- Seals a motor's power lead where it leaves a plastic outlet block. The lead's pull is taken elsewhere.
- Lead: round, 6.5 mm.
- Block: 8.5 mm hole through a 1.8 mm wall, which is the datum. The bush is pushed in from outside.
- Room inside: behind the wall 1.7 mm at the block's rim, which drafts narrow to 1.5 mm at the lead's middle and to 1.4 mm at 5 mm above it, where a rib stands. From the lead's middle it is 5.1 mm up to the block's roof and 6.1 mm down to the metal frame, on which a 1 mm gasket reaches in behind the wall.
- Splashed with machine oil and water, IP65. The frame close by reaches 90 to 110 °C.
- 20,000 a year.

Oil decides the rubber: nitrile, pressed in a mould. At 110 °C it is near the end of its range, so its ageing has to be tested.

It seals by being too big. The bore is 6.2 mm on a 6.5 mm lead, and the neck 8.8 mm in an 8.5 mm hole. The neck's wall of 1.3 mm is squeezed into 1.0 mm, or 23%.

The neck is 1.6 mm long in a wall of 1.8 mm, so collar and nose press on both sides of it. The collar is 10 × 1.5 mm. It stays 1.1 mm above the frame, but only 0.1 mm from gasket and roof before the lead stretches it, so it can't be wider. At its top the room behind the wall is 1.4 mm, so the rib there pinches the collar by 0.1 mm, which the soft rubber takes. It folds through the hole from outside and then keeps the bush from slipping out. The nose stays outside; it is 10 mm at its root and tapers to 9 mm over 2.5 mm.

CAD program (CadQuery, mm):

```python
"""Block bush. Its neck is shorter than the block's wall is thick, so collar and nose press on it.

z = 0 is the wall's inner face, and +z points out of the block."""

import cadquery as cq

PLAY = 0.2  # by which the neck is shorter than the wall
BLOCK_WALL = 1.8
LEAD_D = 6.5
BUSH_HOLE = 8.5
BUSH_FLANGE = (12, 1.5)  # only the second counts here: the collar's thickness
BLOCK_BUSH_FLANGE = 10
BLOCK_NECK = BLOCK_WALL - PLAY
BUSH_SQUEEZE = 0.3  # on the diameters of bore and neck; 23% of the neck's wall
BUSH_NOSE = (10, 9, 2.5)

collar = BLOCK_BUSH_FLANGE
wall = BLOCK_NECK

bore, neck, thick, (root, tip, length) = (LEAD_D - BUSH_SQUEEZE) / 2, (BUSH_HOLE + BUSH_SQUEEZE) / 2, BUSH_FLANGE[1], BUSH_NOSE

# A half section (radius, height) to revolve about z.
rubber = (
    cq.Workplane("XZ")
    .polyline([(bore, -thick), (collar / 2, -thick), (collar / 2, 0), (neck, 0), (neck, wall), (root / 2, wall),
               (tip / 2, wall + length), (bore, wall + length)])
    .close()
    .revolve(360, (0, 0, 0), (0, 1, 0))
)

result = rubber
```
